The on/off key of a toy's remote control sits in the middle of its face, over a tactile switch. Heights are from the top of the circuit board.

- Switch: round button 3.5 mm across, its top at 9.5; body 6 x 6 mm, top at 3.5. It closes after 0.25 mm, at 1.6 N.
- Face of the remote: from 8.7 to 10.5, with a round hole of 12.9 mm on the switch's axis.
- The key must be easy to find with a thumb and must not fall out through the hole, even when the remote is dropped or shaken.
- It should not rattle, stick or show sink marks.
- The remote is assembled face down, so the key has to stay on the switch while the board is lowered in.
- 100,000 a year.

Assembly settles the fixing: a 3.44 mm socket under the key presses onto the 3.5 mm button, so board and key go in as one. It also stops the rattle.

The key is moulded in ABS, which keeps its size and takes colour well. It is 12.4 mm across, leaving 0.25 mm all round in the hole, and stands 1.8 mm above the face, with its edge rounded to 1 mm for the thumb.

A flange 14.2 mm across lies under the face and can't pass the hole. It sits 0.5 mm below the face's underside, so it never holds the button down, and the 3.5 mm below it leaves ample room for the stroke.

A solid key would be over 5 mm thick and would sink on top. It is therefore cored from below in a ring round the socket, up to 1.8 mm under the top. A socket that ended at the button would leave 2.8 mm over it, 1 mm more than round it, and the middle of the top could sink. The socket therefore runs on 1 mm above the button, also up to 1.8 mm under the top, and two crossed ribs in it bear on the button. They are 0.8 mm thick, less than half the top's thickness, so that they don't sink it in their turn.

CAD program (FreeCAD, mm):

```python
"""Power key. z = 0 is the underside of the remote; the top of the circuit board lies at PANEL_TOP."""

import FreeCAD as App
import Part
from FreeCAD import Vector

SHELL = 1.8
FACE_Z = 32
POWER_D = 12.4
KEY_TOP = 33.8
SWITCH_H = 9.5
BUTTON_D = 3.5
PANEL_TOP = 21.5


def turned(points):
    """A solid turned about the z axis from a profile of (radius, z) points."""
    outline = [Vector(r, 0, z) for r, z in points]
    face = Part.Face(Part.makePolygon(outline + outline[:1]))
    return face.revolve(Vector(0, 0, 0), Vector(0, 0, 1), 360)


def round_key(d):
    """A key that is pressed onto its switch's button; its flange lies 0.5 under the face."""
    low, seat, bore = FACE_Z - SHELL - 1.7, PANEL_TOP + SWITCH_H, BUTTON_D / 2 - 0.03
    key = turned([(0, seat), (bore, seat), (bore, low + 0.3), (bore + 0.25, low), (d / 2 + 0.9, low), (d / 2 + 0.9, low + 1.2), (d / 2, low + 1.2), (d / 2 - 0.08, KEY_TOP), (0, KEY_TOP)])
    key = key.makeFillet(1, [e for e in key.Edges if abs(e.CenterOfMass.z - KEY_TOP) < 0.001])
    if d > 2 * BUTTON_D + 3:  # cored out round the socket
        key = key.cut(turned([(bore + 1.2, low), (d / 2 - 1.4, low), (d / 2 - 1.5, KEY_TOP - SHELL), (bore + 1.3, KEY_TOP - SHELL)]))
        # The socket runs on as high, and crossed ribs in it bear on the button
        key = key.cut(Part.makeCylinder(bore, KEY_TOP - SHELL - seat, Vector(0, 0, seat))).removeSplitter()
        length, height = 2 * bore + 0.4, KEY_TOP - SHELL / 2 - seat
        ribs = [
            Part.makeBox(length, 0.8, height, Vector(-length / 2, -0.4, seat)),
            Part.makeBox(0.8, length, height, Vector(-0.4, -length / 2, seat)),
        ]
        key = key.multiFuse(ribs).removeSplitter()
    return key


def make_power_key():
    return round_key(POWER_D)


result = make_power_key()
Part.show(result)
```
